A toy robot's leg is a parallelogram: the thigh is one link, your rod the other, and together they keep the sole level while the leg swings ±12°. The thigh's pivots are 46 mm apart. Two rods per robot, one shape for both legs: 200,000 a year.

Depths are from the rod's middle plane; inward means towards the pelvis.
- Top: a loose steel pin, 4.0 across, comes out of the pelvis, whose face is 6.25 inward. The pin ends 0.7 outward of the middle plane. Nothing else holds it endways; the two rods must keep it in.
- On the way to the pin the rod passes the thigh's wall, which lies 3.9 to 5.6 inward, through a slot 7.0 wide.
- Bottom: two bosses in the boot, faces 2.35 either side of the middle plane, with bores 3.9 deep that narrow from 5.12 at the mouth to 5.04.

The rod's line runs 12 mm from the thigh's in mid-stride and 10.1 at one end. The boot may be twisted with 0.34 N m, which the rod takes as push or pull. Play at both pivots tilts the robot, so keep it near 0.12. Greaseless, indoors.

The worst force is 340/10.1 = 34 N, push or pull. That is small, so free running and close pivots decide the design. Moulded acetal runs dry on steel and on the boot's plastic, and its pivots come out of the mould finished.

The pivots are 46 mm apart, like the thigh's. At the top a nose about 6.2 mm across passes the 7.0 slot and ends 5.8 inward, 0.45 short of the pelvis. Its 4.12 bore is blind and stops 0.2 past the pin's end, so a rod at each end keeps the pin in place.

At the bottom, 5 mm studs stand out 3.5 mm on both sides and turn in the boot's bores. They taper to 4.94 near their ends, where the bores are 5.06, so the play stays at 0.12. The load is shared between two bosses, and the rod cannot cock. Both studs are cored 2.2 mm.

The shank is an H, 5 × 4.4 mm with a 1.8 web, which avoids a thick section that would sink. It buckles at about π² × 2,700 × 21/46² = 264 N, well above 34 N.

CAD program (CadQuery, mm):

```python
"""Leg rod. As long as the thigh, so that the sole stays level. The nose of its eye stands out of the thigh and turns on the pelvis's pin, its studs turn in the boot."""

import math
import cadquery as cq

LEG_PLAY = 0.12
HIP_X = 24
ROD_X = 30.3
ROD_W, ROD_T, ROD_EYE, ROD_NOSE, ROD_STUD, ROD_PIN_D, ROD_PIN = 5, 4.4, 7.4, 6.2, 5, 4, 62
KNEE_Y = -46


def tan(degrees):
    return math.tan(math.radians(degrees))


def turned(profile, y=0):
    """A profile of (radius, z) turned about the upright axis through (0, y)."""
    points = [(0, profile[0][1]), *profile, (0, profile[-1][1])]
    return cq.Workplane("XZ", origin=(0, y, 0)).polyline(points).close().revolve(360, (0, 0), (0, 1))


def rod_bore():
    """Blind, so that the two rods keep the pin between them."""
    r, nose = (ROD_PIN_D + LEG_PLAY) / 2, HIP_X + 0.5 - ROD_X
    return turned([(r + 0.4, nose - 0.1), (r, nose + 0.4), (r, ROD_PIN / 2 + 0.2 - ROD_X)])


r, reach = ROD_STUD / 2, ROD_T / 2 + 3.5
nose_r, nose_z = (ROD_NOSE + 0.1) / 2, HIP_X + 0.5 - ROD_X

nose = turned([(nose_r, 0), (nose_r + nose_z * tan(0.55), nose_z)])
studs = turned(
    [(r - 0.4, -reach), (r - 0.03, 0.4 - reach), (r + 0.02, 0), (r - 0.03, reach - 0.4), (r - 0.4, reach)],
    KNEE_Y,
)
flute = (
    cq.Workplane("XY", origin=(0, KNEE_Y / 2, 0.9))
    .rect(ROD_W - 2.8, -KNEE_Y - ROD_EYE - 1)
    .extrude(ROD_T)
    .edges("|Z")
    .fillet(1)
)
stud_bore = turned([(1.1, 0.9), (1.1 + (reach + 0.1 - 0.9) * tan(0.55), reach + 0.1)], KNEE_Y)

result = (
    cq.Workplane("XY")
    .pushPoints([(0, 0), (0, KNEE_Y)])
    .circle(ROD_EYE / 2)
    .extrude(ROD_T / 2, both=True)
    .union(cq.Workplane("XY", origin=(0, KNEE_Y / 2, 0)).box(ROD_W, -KNEE_Y, ROD_T))
    .union(nose)
    .union(studs)
    .cut(rod_bore())
    .cut(flute)
    .cut(flute.mirror("XY"))
    .cut(stud_bore)
    .cut(stud_bore.mirror("XY"))
)
```
